We need the plate that lies between the fuel basin of an outdoor diesel generator and a cross beam under it. Datum: middle of the plate's upper face, y along the beam.

- Below: a box tube 127 mm wide and 1,352 mm long, with outside corners of 10 mm radius and a 22 mm anchor hole at y = ±630.
- Above: the basin's flat floor, out to y = ±565. Beyond it, at each end, stands a channel stanchion of 5 mm steel, 127 mm wide, from y = 565 to 676. Its back is to the basin, and anchor bolts go down between its flanges.

Each stanchion brings 9.6 kN (3,900 kg on four). Up to 12 kN of fuel rests on the middle. Rain and spilt diesel reach the plate. Two go into each set, so 800 a year.

The stanchion's flanges stand 58.5 to 63.5 mm from the beam's middle, but the tube's top is flat only to 53.5 mm. Without a plate they would stand over the tube's rounded corners.

I use a flat strip of 6 mm S235, laser-cut, welded in and then painted. A flange presses with 28 N/mm (9,600 N / 1,700 mm² x 5 mm), about 7.5 mm beyond the flat. That bends the plate with 28 x 7.5 / (6²/6) = 35 N/mm², which is low for this steel.

The strip measures 140 x 1,364 mm. It stands out 6.5 mm beside tube and stanchions and 6 mm at each end, and this ledge takes the fillet welds at the stanchions and across the tube's ends. Along the tube's sides there is no square corner for a fillet: there the weld fills the groove between the plate and the tube's rounded corner. Two 22 mm holes at y = ±630 continue the tube's anchor holes and come out inside the stanchions, where a bolt can be dropped in.

The model, in CadQuery:

```python
"""Sole plate."""

import cadquery as cq

SIDES = (-1, 1)
SOLE_T = 6
ANCHOR_Y = 630
ANCHOR_D = 22
SOLE_W = 140
SOLE_HALF = 682

sole = (
    cq.Workplane("XY")
    .rect(SOLE_W, 2 * SOLE_HALF)
    .extrude(-SOLE_T)
    .edges("|Z")
    .fillet(3)
    .cut(
        cq.Workplane("XY")
        .pushPoints([(0, s * ANCHOR_Y) for s in SIDES])
        .circle(ANCHOR_D / 2)
        .extrude(-SOLE_T)
    )
)

result = sole
```
